Two air lines reach a gripper, one to shut its jaws and one to open them. Each must be shared out to four cylinders, two on the left and two on the right.

Origin: middle of the block's footprint on a flat plate; x to the right, y to the rear.
- Plate: M4 threads at (2, 0) and (20, 0).
- Supply: one elbow per line, M5 stud, 9 mm hexagon, entering from above.
- Outlets: Y fittings with M5 studs, two for each line, one facing left and one right. Each is 9 mm wide and 19 mm high, 24 mm long, and must stay above the plate, which ends at x = ±56.5.
- Neighbours stand at y = −18.5 and y = +15.5.
- Air: up to 6 bar; the lines must never connect.
- 60 a year.

Each line gets one straight gallery, drilled through from end to end, so both of its outlets lie on a single hole and no plug is needed. The galleries run at y = ±7, 14 mm apart, which clears the 9 mm fittings.

They lie 10 mm above the plate. A Y fitting reaches 9.5 mm down from its axis and so clears the plate by 0.5. The block is 60 mm long: 30 + 24 = 54 keeps the fittings over the plate. At 28 mm wide it stands between its neighbours, and it is 18 mm high.

Bores are 4.2 mm, the core of M5, so one drill makes both the passage and the threads' core holes. Ports are tapped 6 mm deep. The inlets come down at x = −20, away from the two 4.5 mm screw holes, which run between the galleries with 2.65 mm of wall on each side.

6061, milled and drilled from the top, the underside and both ends, then anodised.

CAD program (build123d, mm):

```python
"""Manifold."""

from build123d import *

CORE = {3: 2.5, 4: 3.3, 5: 4.2, 6: 5, 8: 6.8, 10: 8.5, 12: 10.2}
CLEAR = {3: 3.4, 4: 4.5, 5: 5.5, 6: 6.6, 8: 9, 10: 11, 12: 13.5}
MANIFOLD = (60, 28, 18)
GALLERY_Y = (-7, 7)
GALLERY_Z = 10
INLET_X, MANIFOLD_SCREWS, PORT_THREAD = -20, (2, 20), 6
UP, DOWN = (Align.CENTER, Align.CENTER, Align.MIN), (Align.CENTER, Align.CENTER, Align.MAX)


def mouths(points, normal=(0, 0, 1)):
    """Places on a face, with z out of the material."""
    return Locations(*[Plane(origin=p, z_dir=normal).location for p in points])


def drilled(d, deep):
    Cylinder(d / 2, deep, align=DOWN, mode=Mode.SUBTRACT)


long, wide, high = MANIFOLD
with BuildPart() as block:
    Box(long, wide, high, align=UP)
    for side in (1, -1):
        with mouths([(side * long / 2, y, GALLERY_Z) for y in GALLERY_Y], (side, 0, 0)):
            drilled(5, PORT_THREAD)
            drilled(CORE[5], long)
    with mouths([(INLET_X, y, high) for y in GALLERY_Y]):
        drilled(5, PORT_THREAD)
        drilled(CORE[5], high - GALLERY_Z)
    with mouths([(x, 0, high) for x in MANIFOLD_SCREWS]):
        drilled(CLEAR[4], high)

result = block.part
```
